This slide moves a robot leg's thigh pivot in and out by 15 mm inside a hip housing. Four a year, for left and right legs that mirror each other.

Take the air cylinder's rod axis as datum. The rod is 5 mm thick, pushes with 172 N and ends in an M4 nut, 6 long, 9 wide and 7 high, which must float sideways. The thigh turns on a 6 mm pressed pin, square to the travel and 13 mm from the axis toward the nose. Its bush rests on your top face, 16 mm above the axis. The pin brings a tilting moment of 4 N m in walking, 11 N m if the foot catches.

The housing has bushes for two 5 mm rods, 44 mm apart and 9 mm below the axis; these rods travel with you. Down to 4 mm below the axis there is room for 54 mm across and 17 mm along the travel. From there to 17 mm below, there is 10 mm along. Pocket corners have a 4.5 mm radius.

Two screw heads, 5.7 mm across and 1.7 mm high, stand on the back wall, 9.5 mm either side of the axis. A key must reach them.

The tilting moment settles the material. In a seat 9 mm deep, 11 N m presses with 6 × 11,000/(6 × 9²) = 136 MPa, which 7075-T6 takes easily. Four pieces with holes from several sides are milling work.

The body is 40 mm wide and 13 mm along the travel. Below it two prongs, 9 mm along the travel, hold the guide rods in press-fit holes with 2 mm of metal underneath. The 28 mm gap between the prongs lets the rod's nut in from below. Its slot fits closely along the rod and leaves 0.3 mm each side across it. The rod's own 5.4 mm hole leaves 0.2 mm each side, and within that the rod carries no side load.

There are two pin seats, 13 mm either side of the axis. Turned half round, the same slide serves the other side of the robot. A side hole lets the air out of each seat as the pin goes in.

Recesses 2 mm deep clear the screw heads at the end of travel, and 3.4 mm holes through them pass the key. A 9 mm hole above the rod saves weight.

The model, in CadQuery:

```python
"""Cross slide. Its guide rods travel with it, so that their bushes can stand far apart against the leg's tilt."""

import cadquery as cq

LEFT, RIGHT = -1, 1
SIDES = (LEFT, RIGHT)
M3_CLEAR = 3.4
PRESS = 0.02
JOURNAL_F7 = 0.02
REACH_STROKE = 15
CROSS_SCREW_U = 9.5
ROD_D = 5
ROD_CLEAR = 5.4
SWING_POCKET, CROSS_POCKET, POCKET_R = (27, -4, 20.5), (25, -36, -7), 4.5  # half length, from, to
REACH_POCKET = (-34, -9, -17)  # from, to and floor, between the two walls that hold the reach guides' bushes
DRIVER_D = 6.2
REACH_GUIDE = (22, -9)
CROSS_SLIDE_W, CROSS_SLIDE_FOOT, SLIDE_GAP, SLIDE_R = 40, -3.5, 0.5, 2
PRONG_GAP, PRONG_WALL = 28, 2  # between the two prongs that hold the reach guides, and under each guide
CROSS_VOID_D, CROSS_VOID_DROP = 9, 6  # lightening hole, under the top
NUT_L, NUT_W, NUT_H, NUT_R = 6, 9, 7, 1.6  # each rod ends in a nut that floats in its slide
NUT_PLAY, NUT_FLOAT = 0.06, 0.3  # along the rod; across it
THIGH_U, SLIDE_TOP = 13, 16
PIVOT_D = 6
SEAT_LEAD = 0.3
PIN_SEAT = 9
VENT_D = 2
GUIDE_D = ROD_D - JOURNAL_F7

PRONG_L = REACH_POCKET[1] - REACH_POCKET[0] - REACH_STROKE - 2 * SLIDE_GAP
PRONG_FOOT = REACH_GUIDE[1] - ROD_D / 2 - PRONG_WALL
PRONG_H = CROSS_SLIDE_FOOT - PRONG_FOOT

# The length of CROSS_POCKET, less the stroke and a gap at each end.
length = CROSS_POCKET[2] - CROSS_POCKET[1] - REACH_STROKE - 2 * SLIDE_GAP

body = (
    cq.Workplane("XY", origin=(0, 0, CROSS_SLIDE_FOOT))
    .box(CROSS_SLIDE_W, length, SLIDE_TOP - CROSS_SLIDE_FOOT, centered=(True, True, False))
    .edges("|Z")
    .fillet(SLIDE_R)
)

# The gap runs out past both faces.
gap = cq.Workplane("XY", origin=(0, 0, PRONG_FOOT)).box(
    PRONG_GAP, PRONG_L + 2 * POCKET_R, PRONG_H, centered=(True, True, False)
)
prongs = (
    cq.Workplane("XY", origin=(0, 0, PRONG_FOOT))
    .box(2 * (SWING_POCKET[0] - SLIDE_GAP), PRONG_L, PRONG_H, centered=(True, True, False))
    .edges("|Z")
    .fillet(POCKET_R - SLIDE_GAP)
    .cut(gap)
)

slot = (
    cq.Workplane("XY", origin=(0, 0, CROSS_SLIDE_FOOT))
    .box(NUT_W + 2 * NUT_FLOAT, NUT_L + NUT_PLAY, NUT_H + NUT_FLOAT, centered=(True, True, False))
    .edges("|Z")
    .fillet(NUT_R)
)

part = body.union(prongs).cut(slot)

# Seats for the reach guides, through the prongs
guide_seat_d = GUIDE_D - PRESS
prong_face = cq.Workplane("XZ", origin=(0, -PRONG_L / 2, 0))
part = (
    part.copyWorkplane(prong_face)
    .pushPoints([(side * 18, REACH_GUIDE[1]) for side in SIDES])
    .cskHole(guide_seat_d, guide_seat_d + 2 * 0.3, 90)
) if False else (
    part.copyWorkplane(prong_face)
    .pushPoints([(side * REACH_GUIDE[0], REACH_GUIDE[1]) for side in SIDES])
    .cskHole(guide_seat_d, guide_seat_d + 2 * 0.3, 90)
)

# Two shallow holes take the heads of the cylinder's screws, and a key reaches these through the slide.
face = cq.Workplane("XZ", origin=(0, -length / 2, 0))
part = (
    part.copyWorkplane(face)
    .hole(ROD_CLEAR, length / 2 - NUT_L / 2 + 0.5)
    .copyWorkplane(face)
    .pushPoints([(side * CROSS_SCREW_U, 0) for side in SIDES])
    .cboreHole(M3_CLEAR, DRIVER_D, 2)
    .copyWorkplane(face)
    .pushPoints([(0, SLIDE_TOP - CROSS_VOID_DROP)])
    .hole(CROSS_VOID_D)
)

# A pivot pin is pressed to the floor of its seat. The air leaves by a hole from the side.
part = (
    part.copyWorkplane(face)
    .pushPoints([(side * THIGH_U, SLIDE_TOP - PIN_SEAT + VENT_D) for side in SIDES])
    .hole(VENT_D, length / 2)
    .copyWorkplane(cq.Workplane("XY", origin=(0, 0, SLIDE_TOP)))
    .pushPoints([(side * THIGH_U, 0) for side in SIDES])
    .cskHole(PIVOT_D, PIVOT_D + 2 * SEAT_LEAD, 90, PIN_SEAT)
)

result = part
```
